- Fixes an upright side plate of a nose wheel stand to the floor of a combat robot.
- Datum: the line where the side plate's outer face meets the floor's upper face, at the middle of the plate.
- Side plate: 3 mm thick and 32 mm wide. An M5 axle bolt passes through it 13 mm above the floor and can clamp this piece too.
- Floor: 5 mm thick, and may be drilled outboard of the plate. Screws can be driven from below.
- Load: when the robot lands on its lower nose wheel, the axle pulls up with as much as 163 N on each side.
- Turned over, the same force presses down.
- Yearly need: two.

An upright plate has to be held to a flat floor, so I saw a 36 mm length of aluminium angle. The axle bolt already passes close by and clamps the upright leg through a 5.5 mm hole, which saves a separate fixing.

The legs are 24 mm. With the bolt at 13 mm, an 18 mm leg would leave only 2.25 mm of metal above the hole; this one leaves 8.25.

Two M4 screws hold the flat leg, 22 mm apart and 14 mm from the corner. The upward pull bends that leg between the upright and the edge of the nuts: 163 × 9.75 = 1.6 N m on 36 x 1.5 mm, or about 118 MPa, below the alloy's yield.

Both screws lie equally far from the middle, so the same foot fits either side.

The model, in FreeCAD:

```python
"""Stand foot."""

import FreeCAD as App
import Part
from FreeCAD import Vector

CLEAR = {2: 2.4, 3: 3.4, 4: 4.5, 5: 5.5, 6: 6.6}  # ISO 273 medium
SIDES = (1, -1)  # left, right
HEIGHT = 90
PANEL = 5
WHEEL_D = 104
GROUND = (WHEEL_D - HEIGHT) / 2  # either way up
DECK = GROUND + PANEL
WALL = 1.5  # the frame's angle
OMNI_D = 50
OMNI_Z = (OMNI_D / 2, WHEEL_D - OMNI_D / 2)
STAND_LEG = 24
FOOT_L = 36
FOOT_SCREW_X = 11
FOOT_SCREW_Y = 14
UP = Vector(0, 0, 1)
FORE = Vector(1, 0, 0)
LEFT = Vector(0, 1, 0)

STAND_FOOT = dict(
    length=FOOT_L,
    leg=STAND_LEG,
    flat=[(a * FOOT_SCREW_X, FOOT_SCREW_Y, CLEAR[4]) for a in SIDES],
    upright=[(0, OMNI_Z[0] - DECK, CLEAR[5])],
)


def angle(length, flat, upright, leg):
    points = [(0, 0), (leg, 0), (leg, WALL), (WALL, WALL), (WALL, leg), (0, leg), (0, 0)]
    profile = Part.makePolygon([Vector(-length / 2, y, z) for y, z in points])
    part = Part.Face(profile).extrude(FORE * length)
    holes = [Part.makeCylinder(d / 2, WALL, Vector(x, y, 0), UP) for x, y, d in flat]
    holes += [Part.makeCylinder(d / 2, WALL, Vector(x, 0, z), LEFT) for x, z, d in upright]
    return part.cut(holes)


result = angle(**STAND_FOOT)
Part.show(result)
```
